A small gearbox's output shaft, 5.97 mm in diameter, turns at up to 960 rpm and can be pulled outward with 5 N. A piece is needed between the gear fixed on the shaft and the fixed front bush, to stop the shaft after 0.2 to 0.5 mm of end play. Measured forward from the gear's front face, the bush's flat inner face lies at 5.5 mm; it is oiled sintered steel with a 6 mm bore and is flat out to 10.6 mm diameter. A steel plate with an 8.6 mm hole round the shaft lies between 3.2 and 4.7 mm and must not be touched. The parts run in grease, and 200,000 are needed a year.

This is a thrust stop that rubs lightly on oiled steel, so I make it a plain ring of free-cutting brass, turned and parted from bar.

The length follows from the gap: 5.5 mm less 0.3 mm of play gives 5.2 mm. The 6.1 mm bore slips over the 5.97 mm shaft with 0.13 mm to spare and needs no fitting.

The outside is 8 mm. That leaves 0.3 mm all round in the plate's 8.6 mm hole, and still 0.23 mm when the ring hangs to one side on the shaft. The end face is π/4 × (8² − 6.1²) = 21 mm², so 5 N presses with 0.24 MPa, which greased brass carries easily at this speed.

Both ends are the same, so it can't be fitted the wrong way round.

The model, in FreeCAD:

```python
"""Output spacer."""

import FreeCAD as App
import Part
from FreeCAD import Vector

OUTPUT_PLAY = 0.3
BOSS_Z = 21
COLLAR_D, COLLAR_BORE = 8, 6.1
BASE_T = 2
LONG_SPACER = 6.5
CLUSTER_L = 7
OUTPUT_W = 3.5
SECOND_Z = BASE_T + LONG_SPACER
OUTPUT_Z = SECOND_Z + CLUSTER_L - OUTPUT_W
COLLAR_Z = OUTPUT_Z + OUTPUT_W
COLLAR_L = BOSS_Z - OUTPUT_PLAY - COLLAR_Z
outside = COLLAR_D
bore = COLLAR_BORE
length = COLLAR_L

body = Part.makeCylinder(outside / 2, length)
hole = Part.makeCylinder(bore / 2, length + 2, Vector(0, 0, -1))

result = body.cut(hole)
Part.show(result)
```
